An emergency stop button must stand clear of a robot's sloping stern, where a gloved hand finds it. Design the support that carries it.

- Button: M22 x 1.5 thread, 10 mm long, under a 32 mm seat that comes with a sealing ring. Its body, 19 mm across, reaches 30 mm below the seat.
- The seat is level, and 69 mm above the hull's skin, measured on the button's axis.
- The skin is 5 mm stainless plate, falling 25 degrees to the rear. A 12 mm hole on the axis lets the cable through.
- A knock of 500 N may come from any side, as high as the button's top, 24 mm above the seat.
- The cable space is part of the hull's IP67 enclosure.
- Outdoors, hosed down, near fire. 300 a year.

A tube does everything here: it lifts the button, hides the cable and continues the sealed hull. I take stainless steel 304, which welds to the skin all round and needs no coating.

The tube is 32 mm outside, to match the button's seat, with a 6 mm wall. Its 20 mm bore passes the 19 mm body. The top 14 mm are tapped M22 x 1.5, which takes the 10 mm thread with room to spare and leaves 5 mm of wall.

The foot is sawn at 25 degrees, so the post stands upright on the slope with an even weld gap. Sawing, drilling and tapping shape it, and a facing cut smooths the top, where the button's ring seals.

A 500 N knock at 69 + 24 = 93 mm gives 46.5 N m. Over the tube's section modulus of 2,700 mm³ that is 17 MPa, so the skin below will yield long before the post.

CAD program (build123d, mm):

```python
"""Stop post."""

from math import atan2, cos, degrees, radians, sin, tan
from build123d import *

HULL_TOP = 240
BELLY = 70
STERN = -82
BOW = 838
HULL_LINE = [(20, HULL_TOP), (-20, HULL_TOP, 8), (STERN, 211, 16), (STERN, BELLY, 55), (780, BELLY, 8), (BOW, 140, 8), (BOW, HULL_TOP)]
STERN_SLOPE = degrees(atan2(HULL_LINE[1][1] - HULL_LINE[2][1], HULL_LINE[1][0] - HULL_LINE[2][0]))
STOP_Y = -44
STOP_TOP = 298
STOP_FOOT = HULL_TOP + (STOP_Y - HULL_LINE[1][0]) * tan(radians(STERN_SLOPE))
X, Y, Z = Vector(1, 0, 0), Vector(0, 1, 0), Vector(0, 0, 1)


def polar(r, angle, centre=(0, 0)):
    return centre[0] + r * cos(radians(angle)), centre[1] + r * sin(radians(angle))


def facing(origin, z=Z, x=None):
    """A plane at origin whose normal is z."""
    z = Vector(z).normalized()
    x = Vector(x) if x is not None else Y if abs(z.X) > 0.9 else X
    return Plane(origin, x_dir=x - z * x.dot(z), z_dir=z)


def outline(corners, plane=Plane.XY):
    """Sketch through corners (u, v) or (u, v, radius)."""
    with BuildSketch(plane) as sketch:
        Polygon(*[c[:2] for c in corners], align=None)
        for c in corners:
            if len(c) > 2 and c[2]:
                fillet(sketch.vertices().sort_by_distance((c[0], c[1], 0))[0], c[2])
    return sketch.sketch


def turned(outside, inside=(), start=0, edge=0.5, plane=Plane.XY, mode=Mode.ADD):
    """A body of revolution about the plane's normal. Steps are (diameter, end) or (diameter, end diameter, end); square outer corners are chamfered."""
    def run(steps):
        z, points = start, []
        for step in steps:
            points += [(step[0] / 2, z), (step[-2] / 2, step[-1])]
            z = step[-1]
        return points
    loop = run(outside) + run(inside or [(0, outside[-1][-1])])[::-1]
    loop = [Vector(*p) for p, before in zip(loop, loop[-1:] + loop) if p != before]
    corners = []
    for a, b, c in zip(loop[-1:] + loop, loop, loop[1:] + loop[:1]):
        u, v = (b - a).normalized(), (c - b).normalized()
        broken = edge and b.X > 0 and u.cross(v).Z > 0.99 and min((b - a).length, (c - b).length) > 2.1 * edge
        corners += [b - u * edge, b + v * edge] if broken else [b]
    section = outline([(p.X, p.Y) for p in corners], Plane(plane.origin, x_dir=plane.x_dir, z_dir=-plane.y_dir))
    revolve(section, Axis(plane.origin, plane.z_dir), mode=mode)


height = STOP_TOP - STOP_FOOT
with BuildPart() as p:
    turned([(32, height)], [(20, height - 18), (20.5, height - 14), (22, height)], -10, 0)
    split(bisect_by=facing((0, 0, 0), (0, *polar(1, 90 + STERN_SLOPE))))

result = p.part
```
